- This part closes the underside of a wheeled outdoor robot below its two drive motors, against splash and stones.
- Positions are x forward from the drive axle, y from the middle plane and z from the ground.
- It is welded between two side plates, whose inner faces are at y = ±185.
- Behind it, a removable battery tray begins at x = -51, with its underside at z = 60. The two must look like one floor.
- The motors and their axle housings reach down to z = 84. Each brake has a release for a hex key, facing down at x = 0, y = ±27.
- Ahead stands a sensor box, whose rear wall is at x = 133. Its leads pass forward at z = 174.
- Water that gets in must get out.
- 150 a year.

Nothing heavy rests here, so 3 mm sheet is enough, and 5052 both bends and welds well. One laser-cut blank with a single bend does the job. The sheet is 370 wide, which fills the space between the side plates, and their welds close its edges.

The flat part runs from x = -50 to 45 with its underside at 60, level with the battery tray and 1 mm from it. That leaves 21 mm under the motors. From x = 45 the sheet rises at about 59 degrees to x = 100, z = 150. The slope turns stones and splash away, stays 33 mm short of the sensor box, and ends about 20 below its leads.

Two 12 mm holes at y = ±27 let a hex key reach the brake releases from below, so a dead robot can be pushed home. Two 8 mm holes at y = ±60 drain the pan.

The model, in build123d:

```python
"""Floor pan."""

import math
from build123d import *

Z = Vector(0, 0, 1)
SIDES = (-1, 1)
PITCH = {2.5: 0.45, 3: 0.5, 4: 0.7, 5: 0.8, 6: 1, 8: 1.25, 10: 1.5, 12: 1.75}


def tan(degrees):
    return math.tan(math.radians(degrees))


SHELL_WALL = 5
SHELL_HALF = 201
SHELL_PLAY = 3
FRAME_HALF = SHELL_HALF - SHELL_WALL - SHELL_PLAY
PLATE_T = 8
RAIL_OUT = FRAME_HALF - PLATE_T
FLOOR_Z = 60
FLOOR_T = 3
FLOOR_X1 = 45
FLOOR_NOSE = (100, 150)
FLOOR_JOINT_X = -50
MOTOR_Y = 6
BRAKE_Y = MOTOR_Y + 21


def along(at, way):
    """The place at which a piece's z axis points that way."""
    return Plane(Vector(at), z_dir=Vector(way)).location


def side_plane(y):
    """A plane for sketches in (x, z) at that y; it extrudes toward -y."""
    return Plane.XZ.offset(-y)


def outline(corners, inset=0):
    """A face from corners (x, y, radius), counter-clockwise, moved inward by inset; the radii follow."""
    points, radii, n = [], [], len(corners)
    for k, corner in enumerate(corners):
        before, here, after = (Vector(corners[j % n][:2]) for j in (k - 1, k, k + 1))
        a, b = (here - before).normalized(), (after - here).normalized()
        points.append(here + Z.cross(a + b) * (inset / (1 + a.dot(b))))
        radii.append(corner[2] - inset * math.copysign(1, a.cross(b).Z) if len(corner) > 2 and corner[2] else 0)
    face = Face(Wire.make_polygon(points))
    for point, radius in zip(points, radii):
        if radius > 0:
            face = face.fillet_2d(radius, [face.vertices().sort_by_distance(point)[0]])
    return face


def prism(face, plane, length):
    """That face, laid on the plane and extruded along its normal."""
    return Solid.extrude(plane * face, plane.z_dir * length)


def turned(profile):
    """The solid that a profile of (radius, z) gives about z."""
    return Solid.revolve(Plane.XZ * Face(Wire.make_polygon(profile)), 360, Axis.Z)


def hole(at, way, d, depth, **more):
    """One hole: its mouth, its way into the piece, and tap, through, ream, sink or counterbore (d, depth) if it has them."""
    return dict(at=Vector(at), way=Vector(way).normalized(), d=d, depth=depth, **more)


def hole_depth(h):
    """The depth at full diameter: a blind thread has room for the tap's lead."""
    return h["depth"] + (3 * PITCH[h["d"]] if h.get("tap") and not h.get("through") else 0)


def drill(holes):
    """Cuts holes in the piece that is being built."""
    tools = []
    for h in holes:
        r, depth = h["d"] / 2, h["depth"]
        mouth = [(0, -0.5), (r, -0.5)]
        if "sink" in h:
            mouth = [(0, -0.5), (h["sink"] / 2, -0.5), (h["sink"] / 2, 0), (r, h["sink"] / 2 - r)]
        if "counterbore" in h:
            wide, deep = h["counterbore"]
            mouth = [(0, -0.5), (wide / 2, -0.5), (wide / 2, deep), (r, deep)]
        end = [(r, depth), (0, depth)]
        if h.get("tap") and not h.get("through"):
            core = r - PITCH[h["d"]] / 2
            end = [(r, depth), (core, depth), (core, hole_depth(h)), (0, hole_depth(h) + core * tan(31))]
        tools.append(along(h["at"], h["way"]) * turned(mouth + end))
    add(tools, mode=Mode.SUBTRACT)


def folded(path, t, plane, length, radius=None):
    """Sheet of thickness t whose outer face follows the path, with the metal on its left; every corner is a bend."""
    radius = radius or t
    points = [Vector(p) for p in path]
    ways = [(b - a).normalized() for a, b in zip(points, points[1:])]
    outer, inner = [(*path[0],)], [tuple(points[0] + Z.cross(ways[0]) * t)[:2]]
    for point, a, b in zip(points[1:], ways, ways[1:]):
        left = a.cross(b).Z > 0
        outer.append((point.X, point.Y, radius + t * left))
        inner.append((*tuple(point + Z.cross(a + b) * (t / (1 + a.dot(b))))[:2], radius + t * (not left)))
    outer.append((*path[-1],))
    inner.append(tuple(points[-1] + Z.cross(ways[-1]) * t)[:2])
    return prism(outline(outer + inner[::-1]), plane, length)


with BuildPart() as pan:
    add(folded([(FLOOR_JOINT_X, FLOOR_Z), (FLOOR_X1, FLOOR_Z), FLOOR_NOSE], FLOOR_T, side_plane(RAIL_OUT), 2 * RAIL_OUT))
    drill([hole((0, s * 60, FLOOR_Z), Z, 8, FLOOR_T + 1) for s in SIDES])  # drains
    drill([hole((0, s * BRAKE_Y, FLOOR_Z), Z, 12, FLOOR_T + 1) for s in SIDES])  # a hex key reaches the brakes' hand release

result = pan.part
```
